The fixed core of an oil-filled 50 Hz solenoid attracts and stops the armature, and ties the solenoid's tube to the valve housing. Measured outward from the housing's end face, it meets an M20 x 1 thread from -9.5 to -2.4 mm, a 17.17 x 1.78 O-ring in a 20.4 mm seat above that, a 12 mm spring from -10 to 3 mm with a 14.5 mm washer that rises to -7 mm, the coil's yoke (bore 22.1 mm) at 2.5 mm, a non-magnetic ring of 22 mm outside and 18.5 mm inside, welded on at 8 mm, and the 18.35 mm armature at 19 mm, whose 3.53 mm push pin runs through it; a copper shading ring, 12.5 by 14.5 mm and 1 mm thick, is brazed into its face. Oil reaches 160 bar and 70 °C, the armature strikes up to 10,000 times an hour, and yearly demand is 100,000.

Flux, oil pressure and a weld all meet in this piece. Stainless 430 is magnetic and can be laser-welded, and the round shape is turned from bar.

Tank pressure pushes the tube out with 327 mm² × 16 MPa = 5.2 kN, which the M20 thread holds. Even if the 17.6 mm neck carried all of it on its 121 mm², that would be 43 MPa. The neck also squeezes the O-ring to 1.4 mm, or 21%.

The 25 mm flange gives the yoke a metal seat. Beyond it, an 18.45 mm spigot centres the welded ring. The spring sits in a 12.5 mm pocket, with a 16 mm step for the rising washer, and the pin passes freely through a 4.5 mm hole.

A 0.6 mm slit across the face breaks the eddy currents. It is 10 mm deep and ends 1 mm before the weld shoulder. The shading groove is 1.3 mm deep, so the copper lies 0.3 mm below the face and the armature lands on steel.

The part in FreeCAD (millimetres):

```python
"""Pole."""

import FreeCAD as App
import Part
from FreeCAD import Vector

BODY_L = 70
END_X = BODY_L / 2
SEAT_X = 24  # where the spring washers seat
NOSE_D = 20
NOSE_PITCH = 1
POLE_RING_SEAT_W = 2.4
WASHER_T = 1
SPRING_L = 13
NOSE_L, POLE_NECK_D, POLE_FLANGE_D, POLE_FLANGE_T = 8, 17.6, 25, 2.5
POLE_SEAM, POLE_FACE, POLE_SLIT_W, POLE_SLIT_DEPTH = 8, 19, 0.6, 10  # the slit breaks the eddy currents
WASHER_ROOM_D, WASHER_ROOM_DEPTH, SPRING_ROOM_D, POLE_BORE = 16, 1.5, 12.5, 4.5
SPRING_FLOOR = SEAT_X + WASHER_T + SPRING_L - END_X
SHADING_D = 13.5
SHADING_GROOVE_W = 1.1
SHADING_GROOVE_DEPTH = 1.3
TUBE_D = 22
SPIGOT_D = 18.45
LEAD_IN = 0.4


def half_section(points):
    """The half section of a round piece, from (diameter, length) points."""
    corners = [Vector(0, d / 2, z) for d, z in points]
    return Part.Face(Part.makePolygon(corners + corners[:1]))


POLE_NOSE = [(NOSE_D - 1.4 * NOSE_PITCH, -NOSE_L), (NOSE_D, -NOSE_L + 0.7 * NOSE_PITCH), (NOSE_D, -POLE_RING_SEAT_W),
             (POLE_NECK_D, -POLE_RING_SEAT_W), (POLE_NECK_D, 0), (POLE_FLANGE_D, 0)]
POLE_SHANK = [(POLE_FLANGE_D, POLE_FLANGE_T), (TUBE_D, POLE_FLANGE_T), (TUBE_D, POLE_SEAM), (SPIGOT_D, POLE_SEAM),
              (SPIGOT_D, POLE_FACE - LEAD_IN), (SPIGOT_D - 2 * LEAD_IN, POLE_FACE)]
SHADING_GROOVE = [(SHADING_D + SHADING_GROOVE_W, POLE_FACE),
                  (SHADING_D + SHADING_GROOVE_W, POLE_FACE - SHADING_GROOVE_DEPTH),
                  (SHADING_D - SHADING_GROOVE_W, POLE_FACE - SHADING_GROOVE_DEPTH),
                  (SHADING_D - SHADING_GROOVE_W, POLE_FACE)]
POLE_POCKET = [(POLE_BORE, SPRING_FLOOR), (SPRING_ROOM_D, SPRING_FLOOR), (SPRING_ROOM_D, WASHER_ROOM_DEPTH - NOSE_L),
               (WASHER_ROOM_D, WASHER_ROOM_DEPTH - NOSE_L), (WASHER_ROOM_D, -NOSE_L)]

section = half_section(POLE_NOSE + POLE_SHANK + SHADING_GROOVE + [(POLE_BORE, POLE_FACE)] + POLE_POCKET)
pole = section.revolve(Vector(0, 0, 0), Vector(0, 0, 1), 360)
slit = Part.makeBox(POLE_SLIT_W, TUBE_D, POLE_SLIT_DEPTH,
                    Vector(-POLE_SLIT_W / 2, -TUBE_D / 2, POLE_FACE - POLE_SLIT_DEPTH))

result = pole.cut(slit)
Part.show(result)
```
